An upright motor drives a toothed belt below a deck. This part joins motor to deck and lets the belt be tensioned. All sizes are from the motor's axis.

- Motor: 66 mm in diameter, 1.1 kg, standing on top, with a 10 mm shaft pointing down. Four M4 threads in its base on a 30 mm circle, at 45 degrees to the craft's length.
- Deck: flat, with four M4 threads at ±30 mm across and ±42 mm along. An opening of 58 x 66 mm lies under the motor.
- Side walls: 40 mm to each side.
- Adjustment: 2.5 mm each way along the craft.
- Loads: belt pull up to 600 N along the craft; motor torque 7.3 N m at the peak.
- Quantity: 120 a year, for a craft that is short of mass.

Everything this part needs lies in one plane: a flat plate with holes and slots, cut by laser in one pass with no second set-up. I take 4.76 mm 7075, 76 x 104 mm, which leaves 2 mm to each side wall.

The four deck screws stand in slots 4.5 mm wide with 5 mm between end centres, so the motor slides 2.5 mm each way. Only friction then holds the belt's pull. Four M4 screws at about 4 kN each, with a friction of 0.12, hold 1.9 kN, three times the 600 N. Washers bridge the slots.

The motor's own screws go up through 4.5 mm holes on the 30 mm circle, and a 14 mm hole clears the shaft by 2 mm all round. Two windows of 42 x 18 mm, ahead of and behind the motor's screws, lighten the plate.

The part in CadQuery (millimetres):

```python
"""Motor mount."""

import cadquery as cq

CLEAR = {2: 2.4, 2.5: 2.9, 3: 3.4, 4: 4.5, 5: 5.5, 6: 6.6}
FRAME_HALF = 40
POCKET_R = 5
MOTOR_BOLTS = 15
MOUNT_T, MOUNT_SCREWS = 4.76, (30, 42)


pockets = (
    cq.Workplane("XY")
    .pushPoints([(0, 36), (0, -36)])
    .rect(42, 18)
    .extrude(MOUNT_T)
    .edges("|Z")
    .fillet(POCKET_R)
)

plate = (
    cq.Workplane("XY")
    .rect(2 * FRAME_HALF - 4, 2 * MOUNT_SCREWS[1] + 20)
    .extrude(MOUNT_T)
    .edges("|Z")
    .fillet(6)
    .faces(">Z")
    .workplane()
    .hole(2 * 7)
    .faces(">Z")
    .workplane()
    .rarray(2 * MOUNT_SCREWS[0], 2 * MOUNT_SCREWS[1], 2, 2)
    .slot2D(5 + CLEAR[4], CLEAR[4], 90)
    .cutThruAll()
    .faces(">Z")
    .workplane()
    .polarArray(MOTOR_BOLTS, 45, 360, 4)
    .hole(CLEAR[4])
    .cut(pockets)
)

result = plate
```
